Design the link between a robot's elbow and its first wrist joint. The two seams are 133 mm apart, and both neighbours are 78.6 mm round there. Let z run from elbow to wrist, with x toward the wrist joint's cap.

Each neighbour has a 24 mm centring bore, 10 mm deep, and a 3.1 mm dowel hole 32 mm from the axis, at +20° from x on the elbow and −20° on the wrist. The elbow has four M5 threads on a 54 mm circle, at 0° and every 90°. The wrist housing has holes for four M4 screws, which cross the seam at x = 17 and −20, y = ±17 mm. They lean 25° in the x-z plane, heads away from the axis.

Plugs 9 mm across must pass through. No screw may show, and the seams must be splash-proof. Bending reaches 107 N m. Yearly need: 1,000.

The ends need metal for screws and the middle doesn't, so this is a hollow A356 casting with a 10 mm bulkhead at each end. It is poured in a metal die round a sand core, because the room is wider than its openings.

The 3 mm wall sees 107,000 / 13,000 = 8 N/mm², so pouring sets its thickness, not load. Turned spigots, 23.93 mm across and 5 mm long, centre both ends, and their 18 mm bore passes the plugs.

The elbow's M5 screws go in from inside, through 11 mm holes in the far bulkhead. The wrist's M4 screws thread into that same bulkhead at their 25° lean. Clamped at 3,750 N each, they hold the seam shut up to about 115 N m, just above the load.

Each face has an O-ring groove of 70 mm bore, outside every screw and dowel.

CAD program (FreeCAD, mm):

```python
"""Forearm tube: A356 casting, solution treated and aged to T6 before it is machined."""

import FreeCAD as App
import Part
from FreeCAD import Vector
from math import cos, radians, sin, sqrt

FOREARM = 240
FREE_PLAY = 0.07  # off the diameter of the spigots
TIGHT = 0.02  # interference of a press fit
LEAD_IN = 0.5
EDGE = 0.3
CLEAR = {2.5: 2.9, 3: 3.4, 4: 4.5, 5: 5.5, 6: 6.6}
PIN_D = 3
PIN_LENGTH = 10
STOCK = 1.2  # machining stock on the castings
SPOT = 1  # depth of a spot face in a cast surface
OVERRUN = 12  # outer bodies and cores run this far past the faces that trim them
BULKHEAD = 10
CAST_RADIUS = 3
FACE_GROOVE_W = 2
FACE_GROOVE_DEPTH = 1.15
SPIGOT, LINK_PIN_ANGLE = 5, 20  # ends of the link tubes
SLANT = 25
SLANT_SPOT = 2


class Size:
    """One size of joint."""

    def __init__(self, d, branch_x, link_wall, spigot_d, link_screw, link_screws_at):
        self.d = d  # housing
        self.branch_x = branch_x  # from the axis to the face of the branch
        self.link_wall = link_wall  # of the link tube
        self.spigot_d = spigot_d
        self.link_screw = link_screw  # thread of the slanted screws
        self.link_screws_at = link_screws_at  # where they cross the seam: to each side, toward the cap and toward the gear
        self.tube_d = self.d - 0.4  # branches and link tubes are as thick as the barrels; 0.2 a side is left for the blend to run out
        self.link_pin_r = self.d / 2 - 7.5
        self.link_cord_d = self.d - 9


SMALL = Size(d=79, branch_x=49, link_wall=3, spigot_d=24, link_screw=4, link_screws_at=(17, 17, -20))
ELBOW_REACH = 58  # from the axis of the elbow joint to the seam of the forearm tube
FORE_TUBE = FOREARM - ELBOW_REACH - SMALL.branch_x
TUBE_NECK = 3  # wall of a tube's spigot
ELBOW_SCREWS, ELBOW_PCD, ELBOW_SPOT_D, ACCESS_D = 4, 54, 10, 11  # driven through the far end of the forearm tube


def turn(*corners):
    """Revolves a half section about z. Corners are (diameter, z); a third number is a chamfer or, if negative, a radius.
    Its corners are square."""
    points = [Vector(d / 2, 0, z) for d, z, *_ in corners]
    sizes = [c[2] if len(c) == 3 else 0 for c in corners]
    count = len(points)
    starts, mids, ends = [], [], []
    for i, point in enumerate(points):
        size = abs(sizes[i])
        before = (points[i - 1] - point).normalize()
        after = (points[(i + 1) % count] - point).normalize()
        starts.append(point + before * size)
        mids.append(point + (before + after) * (size * (1 - sqrt(0.5))))
        ends.append(point + after * size)
    edges = []
    for i in range(count):
        if sizes[i] > 0:
            edges.append(Part.makeLine(starts[i], ends[i]))
        elif sizes[i] < 0:
            edges.append(Part.Arc(starts[i], mids[i], ends[i]).toShape())
        edges.append(Part.makeLine(ends[i], starts[(i + 1) % count]))
    return Part.Face(Part.Wire(edges)).revolve(Vector(0, 0, 0), Vector(0, 0, 1), 360)


def pos(x, y, z):
    return App.Placement(Vector(x, y, z), App.Rotation())


def rot(axis, angle):
    return App.Placement(Vector(0, 0, 0), App.Rotation(axis, angle))


def circle_of(pcd, count, z=0.0):
    angles = [radians(360 * i / count) for i in range(count)]
    return [pos(pcd / 2 * cos(a), pcd / 2 * sin(a), z) for a in angles]


def drill(part, places, d, depth):
    """Each hole runs from its place against the place's z."""
    holes = []
    for place in places:
        hole = Part.makeCylinder(d / 2, depth, Vector(0, 0, -depth))
        hole.Placement = place
        holes.append(hole)
    return part.cut(holes)


def face_groove(part, face, bore_d):
    """For an O-ring of that bore; the face's z points into the piece."""
    groove = Part.makeCylinder(bore_d / 2 + FACE_GROOVE_W, FACE_GROOVE_DEPTH)
    groove = groove.cut(Part.makeCylinder(bore_d / 2, FACE_GROOVE_DEPTH))
    return part.cut(groove.transformed(face.toMatrix()))


def link_pin(j):
    return rot(Vector(0, 0, 1), LINK_PIN_ANGLE) * pos(j.link_pin_r, 0, 0)


def slanted_screws(j, leans=(1, -1)):
    """Where the link screws cross a seam. The seam's z points into the tube and its x toward the cap.
    Each place's z points to the head, which leans toward the cap (1) or toward the gear (-1)."""
    side, high, low = j.link_screws_at
    return [pos(high if lean > 0 else low, y, 0) * rot(Vector(0, 1, 0), 180 - lean * SLANT)
            for lean in leans for y in (-side, side)]


def tube_core(j, length):
    """The cored room between the two bulkheads of a link tube"""
    neck_d, room_d = j.spigot_d - 2 * TUBE_NECK - 2 * STOCK, j.tube_d - 2 * j.link_wall
    return turn((0, -SPIGOT - OVERRUN), (neck_d, -SPIGOT - OVERRUN), (neck_d, BULKHEAD), (room_d, BULKHEAD, -CAST_RADIUS),
                (room_d, length - BULKHEAD, -CAST_RADIUS), (neck_d, length - BULKHEAD), (neck_d, length + SPIGOT + OVERRUN), (0, length + SPIGOT + OVERRUN))


def far_end(length):
    """The seam at the far end of a tube, with z pointing into the tube."""
    return pos(0, 0, length) * rot(Vector(1, 0, 0), 180)


def tube_blank(j, length):
    """A link tube with a spigot, a dowel hole and an O-ring groove at each end."""
    spigot_d, neck_d = j.spigot_d - FREE_PLAY, j.spigot_d - 2 * TUBE_NECK
    part = turn((neck_d, -SPIGOT, LEAD_IN), (spigot_d, -SPIGOT, LEAD_IN), (spigot_d, 0), (j.tube_d, 0, EDGE), (j.tube_d, length, EDGE),
                (spigot_d, length), (spigot_d, length + SPIGOT, LEAD_IN), (neck_d, length + SPIGOT, LEAD_IN))
    part = part.cut(tube_core(j, length))
    for end in (pos(0, 0, 0), far_end(length)):
        part = drill(part, [end * link_pin(j) * rot(Vector(1, 0, 0), 180)], PIN_D - TIGHT, PIN_LENGTH / 2)
        part = face_groove(part, end, j.link_cord_d)
    return part


def slanted_depth(j):
    return BULKHEAD / cos(radians(SLANT)) + j.link_screw / 2 + 0.5


def slanted_threads(part, j, seam):
    places = [seam * p for p in slanted_screws(j)]
    part = drill(part, [p * pos(0, 0, 4) for p in places], CLEAR[j.link_screw], 4 + SLANT_SPOT)
    return drill(part, places, j.link_screw, slanted_depth(j))


part = tube_blank(SMALL, FORE_TUBE)
part = slanted_threads(part, SMALL, far_end(FORE_TUBE))
part = drill(part, circle_of(ELBOW_PCD, ELBOW_SCREWS, z=FORE_TUBE), ACCESS_D, BULKHEAD + 1)
part = drill(part, circle_of(ELBOW_PCD, ELBOW_SCREWS, z=BULKHEAD + 1), ELBOW_SPOT_D, 1 + SPOT)
part = drill(part, circle_of(ELBOW_PCD, ELBOW_SCREWS, z=BULKHEAD), CLEAR[5], BULKHEAD)

result = part
Part.show(result)
```
